Here is the front wall of a hydraulic oil tank, 40 a year. The tank's bottom and both ends are one folded 3 mm sheet: 840 mm wide outside, 400 mm high, with an outside bend radius of 8 mm at the lower corners. Your wall closes its front edge and must be oil-tight along it. A flat rim, 24 mm wide, sits on the top edge, and a baffle joins the inside 110 mm right of the middle.

The suction line passes through a boss with a spigot 52 mm across and 3 mm long, under a 60 mm collar that lies on the outside. Its centre is 378 mm right of the middle and 82 mm above the lower edge. Inside there is only the weight of the oil, at most 0.4 m deep, but the tank rides on a grab that gets knocked about.

Oil 0.4 m deep presses with only about 3.5 kPa at the bottom, so 3 mm of mild steel is chosen for welding and handling. It matches the folded sheet, which lets both sides of the seam melt alike.

The wall is a flat laser-cut blank, 840 × 400 mm. It covers the edge of the folded sheet instead of fitting inside it, so small errors in the folds do not open a gap. The two lower corners have the same 8 mm radius as the bends and the seam runs round them without a step; the upper corners stay square under the rim.

The one hole is 52.4 mm, which lets the boss's spigot drop in with 0.4 mm of play and end flush inside. It leaves about 16 mm of sheet to the right-hand edge, and the boss's 60 mm collar covers the hole for its weld.

The model, in CadQuery:

```python
"""Tank front, seen from outside: x from its middle, z outward from its inner face.

y is measured from the underside of the tank's 8 mm feet, so the wall's lower edge lies at y = 8.
"""

import cadquery as cq

CUT_PLAY = 0.4  # of a pin or spigot in a laser-cut hole
TANK_X = 420
TANK_H = 400
TANK_T = 3
TANK_BEND = 5
FOOT_T = 8
SUCTION_AT = (378, 90)
SUCTION_BOSS_SPIGOT = 52
pierced = True

wall = (
    cq.Workplane("XY")
    .box(2 * TANK_X, TANK_H, TANK_T, centered=(True, False, False))
    .translate((0, FOOT_T, 0))
    .edges("|Z and <Y")
    .fillet(TANK_BEND + TANK_T)
)
if pierced:
    wall = wall.cut(
        cq.Workplane("XY")
        .center(*SUCTION_AT)
        .circle((SUCTION_BOSS_SPIGOT + CUT_PLAY) / 2)
        .extrude(TANK_T)
    )

result = wall
```
